Fingers that pinch the control stick of a drone's remote need a soft, sure hold on its metal end. This sleeve gives it, and must not creep or turn under a sideways push of 10 N. Measured down from the underside of the stick's head, which is 8.2 mm across, the metal is 6.8 mm thick for 5.7 mm. It then tapers to a neck of 4.3 mm at 7 mm. The sleeve comes on from the neck's end, over a collar of 5.6 mm. When the stick is put away, the sleeve lies in a rubber channel 9.5 mm wide that should hold it lightly. It meets sweat and sunlight, and 1,000,000 are needed each year.

Stretch alone is to hold this sleeve, without glue; its grip under 10 N has to be tested. The bore is 6.4 mm on metal of 6.8 mm, a stretch of 6 %, and it still passes freely over the collar.

The sleeve is 6.8 mm long. It butts against the head and ends over the taper, so it covers the whole thick part. Outside it grows, as moulded, from 8.6 mm at the neck to 9.8 mm at the head. Rubber keeps its volume, so on the metal the head end swells to √(9.8² + 6.8² − 6.4²), about 10.1 mm. The fingers therefore meet a shape that widens upward and helps to hold them, and rubber rather than metal stands out at the rim, by over 0.9 mm all round. The widest part is also 0.6 mm more than the channel, or 0.3 mm on each side, which gives the light hold in storage.

I choose EPDM because it stands sun and sweat. It is pressed, and parted at its widest end, so no seam runs under the fingers. The wall is 1.1 to 1.7 mm.

The model, in FreeCAD:

```python
"""Stick grip, drawn unstretched. The underside of the stick's head is at z = 15, and the neck lies below."""

import math
import FreeCAD as App
import Part
from FreeCAD import Vector

STICK_GRIP = [(3.2, 8.2), (4.3, 8.2, 0.6), (4.8, 12.2, 8), (4.9, 15, 0.5), (3.2, 15)]  # stretched 6 % on its stick


def outline(corners):
    """A face in the XZ plane through corners (x, z) or (x, z, radius)."""
    at, bends, edges = [Vector(c[0], 0, c[1]) for c in corners], [], []
    for k, (corner, p) in enumerate(zip(corners, at)):
        if len(corner) < 3:
            bends.append((p,))
            continue
        a, b = (at[k - 1] - p).normalize(), (at[(k + 1) % len(at)] - p).normalize()
        r, half = corner[2], a.getAngle(b) / 2
        middle = p + (a + b).normalize() * (r / math.sin(half) - r)
        bends.append((p + a * (r / math.tan(half)), middle, p + b * (r / math.tan(half))))
    for bend, following in zip(bends, bends[1:] + bends[:1]):
        if len(bend) > 1:
            edges.append(Part.Arc(*bend).toShape())
        if (following[0] - bend[-1]).Length > 1e-6:
            edges.append(Part.LineSegment(bend[-1], following[0]).toShape())
    return Part.Face(Part.Wire(edges))


grip = outline(STICK_GRIP).revolve(Vector(0, 0, 0), Vector(0, 0, 1), 360)

result = grip
Part.show(result)
```
